Six cylinder ends on the breaker's arm, two on each of three cylinders, need the same eye. Datum is the pin's centre. The eye holds a spherical plain bearing GE 70: outer ring 105 mm in diameter and 40 mm wide. It works in a fork that is 82 mm wide between its bosses, which are 110 mm in diameter, and at least 120 mm wide beyond them. It must be able to lean 4 degrees without touching. The other end is joined to round steel faces that lie 100 mm from the pin; the smallest is 106 mm in diameter, on a 110 mm round with a 2 mm chamfer. Cylinders push with up to 385 kN. The rare worst case is a pull of about 635 kN, when the arm presses down on a curled hammer. The bearing must be greasable from outside, through M14 x 1.5. Quantity: 240 a year.

Width comes first. An eye 70 mm thick has 6 mm on each side in the fork, and at a radius of 80 mm a lean of 4 degrees uses 80 x sin 4° = 5.6 mm. The foot reaches 100 mm and uses 7.0 mm, but it lies beyond the bosses, where the fork is wider.

That radius leaves 27.5 mm beside the bearing. The section through the pin's centre, both sides together, has about 3,990 mm², so the 635 kN pull gives a mean of 159 MPa in S355.

The outline is flame-cut from plate: a round head running into a foot 70 mm wide. The foot's 70 x 70 mm section has a diagonal of 99 mm, so it sits inside the smallest 106 mm face. That leaves 18 mm for the weld beside each flat, but only about 3.5 mm at the corners.

On the lathe it is faced and bored. The bearing goes in from one side against a 95 mm shoulder, 15 mm thick, and a circlip in a 109 mm groove holds it. The grease thread enters at the crown, opposite the foot.

The model, in build123d:

```python
"""Arm eye. The pin's axis is z and the foot points along +x; z = 0 is the face on the shoulder's side, 35 mm from the pin's centre."""

import math
from collections import namedtuple
from functools import cache
from build123d import *

Pin = namedtuple("Pin", "d head flat play")
EYE_PLAY = 0.06
EYE_PIN = Pin(70, 110, 50, EYE_PLAY)
BEARING_FIT = 0.03
Port = namedtuple("Port", "d pitch drill stud face")  # face: the diameter of the spot face that the stud seals on
M14 = Port(14, 1.5, 12.5, 12, 26)
Eye = namedtuple("Eye", "r neck foot pin seat ring ball clip socket cup greased")
ARM_EYE = Eye(80, 100, 70, EYE_PIN.d, 105, 40, 49, (109, 2.5), 50, 25, (-1, 0))  # GE 70 ES-2RS, light circlip 105 x 2.5
EYE_W = 70
Z = Vector(0, 0, 1)


def facing(at, z, x=None):
    """A place whose z axis points along z."""
    return Plane(origin=at, z_dir=z, x_dir=x).location


def hole(at, along, d, depth, tap=None, tap_depth=None, pitch=None):
    """A drilled hole; depth is that of its full diameter."""
    given = dict(at=tuple(at), along=tuple(along), d=d, depth=depth, tap=tap, tap_depth=tap_depth, pitch=pitch)
    return {key: value for key, value in given.items() if value is not None}


def port(at, along, thread, depth, length=None):
    """Tapped 3 deeper than its stud is long, or to `length` where that goes through a wall."""
    return hole(at, along, thread.drill, depth, thread.d, length or thread.stud + 3, thread.pitch)


def drills(holes):
    """The room that the drills and taps leave."""
    rooms = []
    for h in holes:
        r, deep = h.get("ream", h["d"]) / 2, h["depth"]
        mouth = [(h["tap"] / 2, 0), (h["tap"] / 2, h["tap_depth"]), (r, h["tap_depth"])] if "tap" in h else [(r, 0)]
        top, end = [(0, 0)], deep + r / math.tan(math.radians(59))
        if "spot" in h:
            face, sunk = h["spot"]
            top, end = [(0, -sunk), (face / 2, -sunk), (face / 2, 0)], deep
        with BuildPart() as room:
            with BuildSketch(Plane.XZ):
                Polygon(*top, *mouth, (r, deep), (0, end), align=None)
            revolve(axis=Axis.Z)
        rooms.append(room.part.moved(facing(h["at"], h["along"])))
    return rooms


def flanks(outline):
    """The straight lines between an outline's rounds."""
    lines = []
    for (x0, y0, r0), (x1, y1, r1) in zip(outline, outline[1:] + outline[:1]):
        a, b = Vector(x0, y0), Vector(x1, y1)
        way, lean = (b - a).normalized(), (r0 - r1) / (b - a).length
        out = way * lean + Vector(way.Y, -way.X) * math.sqrt(1 - lean * lean)
        lines.append((a + out * r0, b + out * r1))
    return lines


def blank(outline, bores=(), slots=(), windows=()):
    """A flat shape with bores (x, y, d), slots (x, y, length, width, angle) and windows (x, y, wide, high, radius)."""
    lines = flanks(outline)
    with BuildSketch() as shape:
        with BuildLine():
            for (a, b), (c, _) in zip(lines, lines[1:] + lines[:1]):
                Line(a, b)
                if (c - b).length > 1e-6:
                    TangentArc(b, c, tangent=b - a)
        make_face()
        for x, y, d in bores:
            with Locations((x, y)):
                Circle(d / 2, mode=Mode.SUBTRACT)
        for x, y, length, width, angle in slots:
            with Locations((x, y)):
                SlotOverall(length, width, rotation=angle, mode=Mode.SUBTRACT)
        for x, y, wide, high, radius in windows:
            with Locations((x, y)):
                RectangleRounded(wide, high, radius, mode=Mode.SUBTRACT)
    return shape.sketch


def steps(runs, ends=(1, 1), inside=False, start=0):
    """A line of (diameter, z) from runs of (diameter, length), with a chamfer at each end."""
    line, z = [], start
    for d, length in runs:
        line += [(d, z), (d, z + length)]
        z += length
    flare = 2 if inside else -2
    if ends[0]:
        line[:1] = [(line[0][0] + flare * ends[0], start), (line[0][0], start + ends[0])]
    if ends[1]:
        line[-1:] = [(line[-1][0], z - ends[1]), (line[-1][0] + flare * ends[1], z)]
    return line


def bored(runs, ends=(1, 1), start=0):
    return steps(runs, ends, True, start)


def turned(outside, inside=None, holes=()):
    """A round piece along z from its outer and inner line."""
    inside, drilled = inside or [(0, outside[0][1]), (0, outside[-1][1])], drills(holes)
    with BuildPart() as piece:
        with BuildSketch(Plane.XZ):
            Polygon(*((d / 2, z) for d, z in outside + inside[::-1]), align=None)
        revolve(axis=Axis.Z)
        if drilled:
            add(drilled, mode=Mode.SUBTRACT)
    return piece.part


def eye_outline(e):
    return [(0, 0, e.r), (e.neck, -e.foot / 2, 0), (e.neck, e.foot / 2, 0)]


def eye_bore(e):
    """Shoulder, bearing seat and circlip groove."""
    shoulder, groove, fit = (EYE_W - e.ring) / 2, e.clip[1] + 0.15, e.seat - BEARING_FIT
    return bored([(e.seat - 10, shoulder), (fit, e.ring), (e.clip[0], groove), (fit, shoulder - groove)])


def eye_holes(e):
    out = Vector(e.greased)
    return [port(out * e.r + Z * EYE_W / 2, -out, M14, e.r - e.seat / 2 + 3)]


def eye(e):
    shape, room, drilled = blank(eye_outline(e)), turned(eye_bore(e)), drills(eye_holes(e))
    with BuildPart() as piece:
        extrude(shape, amount=EYE_W, dir=Z)
        add([room, *drilled], mode=Mode.SUBTRACT)
    return piece.part


@cache
def make_arm_eye():
    return eye(ARM_EYE)


result = make_arm_eye()
```
